A small display housing on the front of a UPS tilts by 10 degrees, bottom edge forward, and must stay where it is set. Design what carries it.

Datum: the steel front face, at the housing's centre; heights along the face, distances out from it. M3 threads in the face: 20 mm left and 15 down, 20 right and 15 up. The cable passes through the centre, in a grommet for a 14 mm hole.

The housing's two pivot pads are 69.8 mm apart over their faces, 27 mm up and 14.3 out. Rubber washers, 10 mm across and 2.5 thick, go on them and should be squeezed to 2. A third M3 screw, 30 mm below the right-hand pivot, runs in a slot as the stop. Shut, the housing rests on two feet 32.8 mm below centre, which end 2 mm out. A cover lies 19.6 mm out. 2,000 a year.

A U of sheet metal gives two parallel cheeks and a base in one piece. I laser-cut it from 2 mm mild steel, bend it, and powder-coat it.

The washers set the width: 69.8 plus twice 2 makes 73.8 mm between the cheeks. That squeezes each by a fifth, and their friction holds the tilt.

The cheeks rise 19.1 mm from the face, just under the cover. The pivot holes and the stop hole, in the right cheek only, are drilled and threaded M3. In 2 mm that gives four turns, so no nuts are needed outside.

The base has two clearance holes and the 14 mm cable hole. Below, it runs on as a tongue 44 mm wide, down to 36 mm under the centre. The housing's feet land on it, and at 2 mm thick it meets them exactly when the display is shut.

The model, in CadQuery:

```python
"""Display bracket. x runs to the right, y up and z out from the steel face.

The origin is in line with the housing's centre, 22.5 mm out from the face, so the face lies at z = -22.5.
"""

import cadquery as cq

UNC6 = 3.5  # diameter of a 6-32 thread, not used in this part
CLEAR = {3: 3.4, UNC6: 3.8, 4: 4.5, 5: 5.5}
BEZEL_D = 22
DISPLAY_OUT = BEZEL_D + 0.5
PIVOT_Y = 27
PIVOT_Z = -8.2
STOP_ARM = 30
CHEEK_X = 36.9
CHEEK_T = 2
WASHER_D = 10
CABLE_HOLE = 14

DISPLAY_FOOT = [(-20, -15), (20, 15)]


def block(x, y, z):
    """A box between two values of each coordinate."""
    return cq.Workplane("XY", origin=(x[0], y[0], z[0])).box(
        x[1] - x[0], y[1] - y[0], z[1] - z[0], centered=False
    )


x, z, edge = CHEEK_X + CHEEK_T, -DISPLAY_OUT, PIVOT_Z + 4.8
length = (-20, PIVOT_Y + WASHER_D / 2)

outside = block((-x, x), length, (z, edge)).edges("|Y and <Z").fillet(2 * CHEEK_T)
inside = block((-CHEEK_X, CHEEK_X), length, (z + CHEEK_T, edge)).edges("|Y and <Z").fillet(CHEEK_T)
bracket = outside.cut(inside).union(block((-22, 22), (-36, -20), (z, z + CHEEK_T)))

pivot_holes = cq.Workplane("YZ").center(PIVOT_Y, PIVOT_Z).circle(3 / 2).extrude(x, both=True)
stop_hole = cq.Workplane("YZ").center(PIVOT_Y - STOP_ARM, PIVOT_Z).circle(3 / 2).extrude(x)
foot_holes = (
    cq.Workplane("XY", origin=(0, 0, z))
    .pushPoints(DISPLAY_FOOT)
    .circle(CLEAR[3] / 2)
    .extrude(CHEEK_T)
)
cable_hole = cq.Workplane("XY", origin=(0, 0, z)).circle(CABLE_HOLE / 2).extrude(CHEEK_T)

result = bracket.cut(pivot_holes).cut(stop_hole).cut(foot_holes).cut(cable_hole)
```
